- Spaces the twenty 3 mm balls that lock a prosthetic hand into its forearm coupling. Heights are from the cage's lower face.
- Locked, the balls' centres lie at radius 17.05, height 5.3. To release, they must fall back until nothing stands outside the 36 mm body that enters the coupling.
- Inside is a steel plug: 33.25 mm across up to height 3.26, then a cone, 35 degrees from the axis, narrowing to 29.8 mm at 5.72. The cage sits on this cone, and the plug turns in it by hand.
- Above, a ring presses on the balls at height 6.8 with a 34.2 mm spigot. Its 36 mm flange starts at 7.2. The ring is sprung, and can rise 0.8 mm.
- The 392 N pull on the hand goes from plug to balls to coupling, past the cage.
- No grease; worn daily. 300 a year.

The cage only spaces balls and rubs on steel without grease, so I turn it from acetal. The outside is 36 mm and the height 7.1 mm. Inside, the bore follows the plug: 33.4 mm below, then the same cone, then 31.6 mm. A 34.4 mm recess at the top clears the ring's spigot by 0.1 mm a side. The cage's top stays 0.1 mm under the ring's flange. At 7.2 mm it would have no play there, and a cage a few hundredths too high would carry the ring and keep it off the balls.

A locked ball reaches radius 18.55, which is 0.55 mm outside the cage. Each pocket is therefore sunk twice with a 3.175 mm ball mill, at radius 17.05 and again 0.7 mm further in, so the pocket has room for the ball's outer side to come in to radius 17.85. The ball climbs the plug's cone as it comes in, and the ring's 0.8 mm rise lets it in by 0.8 × tan 35° = 0.56 mm, to radius 17.99: only just inside the 36 mm body. That 0.01 mm is less than the tolerance on the ring's rise, so in some hands the balls would still stand out. I therefore ask the ring's designer to take 0.1 mm off its whole top, the spring's seat included. It then rises 0.9 mm, and 0.9 × tan 35° = 0.63 mm brings the ball in to radius 17.92, still within the pocket's 0.7 mm. The pocket breaks through the outer wall in a gap about 2.6 mm wide. A 3 mm ball shows through it but cannot drop out. About 2 mm of acetal stays between neighbouring pockets.

The part in build123d (millimetres):

```python
"""Ball cage. Each pocket is sunk twice, so that its ball can fall back."""

import cmath
import math
from build123d import *

CAGE_D, CAGE_TOP, CAGE_BORE, BALL_COUNT, BALL_D, BALL_Z, BALL_POCKET = 36, 7.1, 31.6, 20, 3, 5.3, 3.175  # the top stays 0.1 under the ring's flange
PLUG_FLANGE_D = 33.4
BALL_R = 17.05
POCKET_Z = BALL_Z - BALL_D / 2
RACE_ANGLE = 35
BALL_RETREAT = 0.7
SPIGOT_R = 17.1
CUT = Mode.SUBTRACT


def polar(r, degrees, about=(0, 0)):
    return about[0] + r * math.cos(math.radians(degrees)), about[1] + r * math.sin(math.radians(degrees))


def outline(*corners):
    """A sketch through corners, anticlockwise: (u, v) is sharp, and (u, v, r) rounded. A fourth item, not used here, wraps the outline round a circle of radius r about (u, v)."""
    centres = [complex(*c[:2]) for c in corners]
    eyes = [c[2] if len(c) > 3 else 0 for c in corners]
    ways = []
    for k in range(len(corners)):
        span, rise = centres[k] - centres[k - 1], eyes[k] - eyes[k - 1]
        ways.append(span / complex(math.sqrt(abs(span) ** 2 - rise ** 2), rise))
    turns = []
    for corner, centre, eye, into, out in zip(corners, centres, eyes, ways, ways[1:] + ways[:1]):
        back = corner[2] * math.tan(abs(cmath.phase(out / into)) / 2) if len(corner) == 3 else 0
        turns.append([Vector(p.real, p.imag) for p in (centre - into * (back + 1j * eye), into, centre + out * (back - 1j * eye))])
    edges = []
    for (_, _, last), (start, way, end) in zip(turns[-1:] + turns, turns):
        if (start - last).length > 1e-6:
            edges.append(Edge.make_line(last, start))
        if (end - start).length > 1e-6:
            edges.append(Edge.make_tangent_arc(start, way, end))
    return Face(Wire(edges))


def turned(*profile, place=Location(), mode=Mode.ADD):
    """Revolves a profile of (radius, z) about the z axis of a place."""
    return revolve(place * (Plane.XZ * outline(*profile)), axis=Axis(Plane(place).origin, Plane(place).z_dir), mode=mode)


def race(r):
    """The point at a radius on the cone under the balls."""
    touch_r, touch_z = polar(BALL_D / 2 + 0.02, 180 + RACE_ANGLE, (BALL_R, BALL_Z))
    return r, touch_z + (touch_r - r) / math.tan(math.radians(RACE_ANGLE))


def ball_pocket(place, depth):
    """Round-bottomed; its bottom lies at the place's origin."""
    turned((0, 0), (BALL_POCKET / 2, 0, BALL_POCKET / 2), (BALL_POCKET / 2, depth), (0, depth), place=place, mode=CUT)


BALL_ANGLES, BALL_TOP = [360 / BALL_COUNT * (k + 0.5) for k in range(BALL_COUNT)], BALL_Z + BALL_D / 2

r, recess = CAGE_D / 2, SPIGOT_R + 0.1
with BuildPart() as part:
    turned((PLUG_FLANGE_D / 2, 0), (r - 0.5, 0), (r, 0.5), (r, CAGE_TOP), (recess, CAGE_TOP), (recess, BALL_TOP - 0.1), (CAGE_BORE / 2, BALL_TOP - 0.1), race(CAGE_BORE / 2), race(PLUG_FLANGE_D / 2))
    for angle in BALL_ANGLES:
        for pocket_r in (BALL_R, BALL_R - BALL_RETREAT):
            ball_pocket(Rot(0, 0, angle) * Pos(pocket_r, 0, POCKET_Z), CAGE_TOP - POCKET_Z)

result = part.part
```
